A toy robot gets a belt with a big buckle around the front of its waist, as decoration that survives a child's fingernails. The waist is a round skirt 50.4 mm across with a 1.5 mm wall. It has two 2.1 mm holes at belt height, 5 mm to each side of the middle, running straight back. Taking the skirt's axis as datum, a bulge on each hip has its front face 6.4 mm ahead of the axis, and the belt should stop short of it. At the front the skirt's lower edge is 2.0 mm below the middle of the holes, and a drum fits inside the skirt, so nothing may reach through the wall. We need 200,000 belts a year, in one colour.

Printing a belt on the skirt would be cheaper, but a raised buckle needs depth. I make strap, keepers and buckle as one ABS moulding that is cemented on.

The strap is 3.7 mm high and 1 mm thick and covers 72° to each side. It ends 7.8 mm ahead of the axis, and its ends are slanted. The buckle is 5.05 mm high and 1.8 mm thick, with two loops that stand out 2.6 mm and a raised tongue between them, so that it reads as a separate thing. Buckle, loops and tongue are cut off level with the strap's lower edge, 1.85 mm below the pegs' middle. A full buckle, 6.4 mm high and centred on the strap, would hang 1.2 mm below the skirt's edge and its loops 1.7 mm, where a fingernail would get a hold behind them.

It is moulded lying flat and parted at half the strap's height. The section is therefore thickest there and leans by 0.7° to top and bottom. The strap's slanted ends face upward over their whole height, so at each end the parting steps down to the strap's lower edge. Two 2 mm pegs lie in the same parting plane, so they need no slides. They place the belt in the skirt's holes while the cement sets, and at 1.3 mm long they end inside the wall, clear of the drum.

The model, in CadQuery:

```python
"""Belt. The skirt's axis is the z axis, with z = 0 on the floor under the toy and the pegs at z = 47.3; the front is toward -y."""

from math import cos, radians, sin, tan
import cadquery as cq

DRAFT = 0.7
WALL = 1.5
SIDES = (1, -1)
SKIRT_R = 25.2
BELT_Z, BELT_IN = 47.3, SKIRT_R + 0.05
STRAP, KEEPER, BUCKLE, BUCKLE_LOOP = (-72, 72, 3.7, 1), (33, 43, 4, 1.4), (-20.5, 20.5, 6.4, 1.8), (7.5, 13.5, 7.4, 2.6)
BELT_END_SLANT = 30  # the strap's ends lean back from the hips
BELT_PEG_X, BELT_PEG_D = 5, 2


def belt_arc(start, end, height, thickness, z=0):
    """A length of the belt; it is thickest at the parting."""
    top, bottom, lean = BELT_Z + z + height / 2, BELT_Z + z - height / 2, tan(radians(DRAFT))
    inner = [(BELT_IN + abs(h - BELT_Z) * lean, h) for h in (top, BELT_Z, bottom)]
    outer = [(BELT_IN + thickness - abs(h - BELT_Z) * lean, h) for h in (bottom, BELT_Z, top)]
    profile = (
        cq.Sketch()
        .polygon([*inner, *outer, inner[0]])
        .vertices()
        .filter(lambda v: v.Center().x > BELT_IN + thickness / 2 and abs(v.Center().y - BELT_Z) > 1)
        .fillet(0.45)
    )
    return (
        cq.Workplane("XZ")
        .placeSketch(profile)
        .revolve(end - start, (0, 0, 0), (0, 1, 0))
        .rotate((0, 0, 0), (0, 0, 1), start - 90)
    )


buckle_outline = (
    cq.Workplane("XZ", origin=(0, -20, BELT_Z))
    .rect(2 * (BELT_IN + BUCKLE[3]) * sin(radians(BUCKLE[1])), BUCKLE[2])
    .extrude(10)
    .edges("|Y")
    .fillet(1.6)
)
buckle = (
    belt_arc(BUCKLE[0] - 5, BUCKLE[1] + 5, BUCKLE[2] + 2, BUCKLE[3])
    .intersect(buckle_outline)
    .union(belt_arc(*BUCKLE_LOOP))
    .union(belt_arc(-BUCKLE_LOOP[1], -BUCKLE_LOOP[0], *BUCKLE_LOOP[2:]))
    # Raised tongue between the loops
    .union(belt_arc(-BUCKLE_LOOP[0], BUCKLE_LOOP[0], 4.4, BUCKLE[3] + 0.4, -0.6))
    # All are cut off level with the strap's lower edge, so that no fingernail gets behind them
    .intersect(
        cq.Workplane("XY", origin=(0, 0, BELT_Z - STRAP[2] / 2))
        .box(100, 100, 100, centered=(True, True, False))
    )
)

strap_room = (
    cq.Workplane("XY", origin=(0, -BELT_IN * cos(radians(STRAP[1])), BELT_Z - STRAP[2] / 2 + 0.5))
    .transformed(rotate=(90 + BELT_END_SLANT, 0, 0))
    .box(100, 100, 100, centered=(True, True, False))
)
pegs = (
    cq.Workplane("XZ", origin=(0, WALL + 0.3 - BELT_IN, BELT_Z))
    .pushPoints([(s * BELT_PEG_X, 0) for s in SIDES])
    .circle(BELT_PEG_D / 2)
    .extrude(WALL + 0.3 + 0.5)
)
belt = (
    belt_arc(*STRAP)
    .intersect(strap_room)
    .union(buckle)
    .union(belt_arc(*KEEPER))
    .union(belt_arc(-KEEPER[1], -KEEPER[0], *KEEPER[2:]))
    .union(pegs)
)

result = belt
```
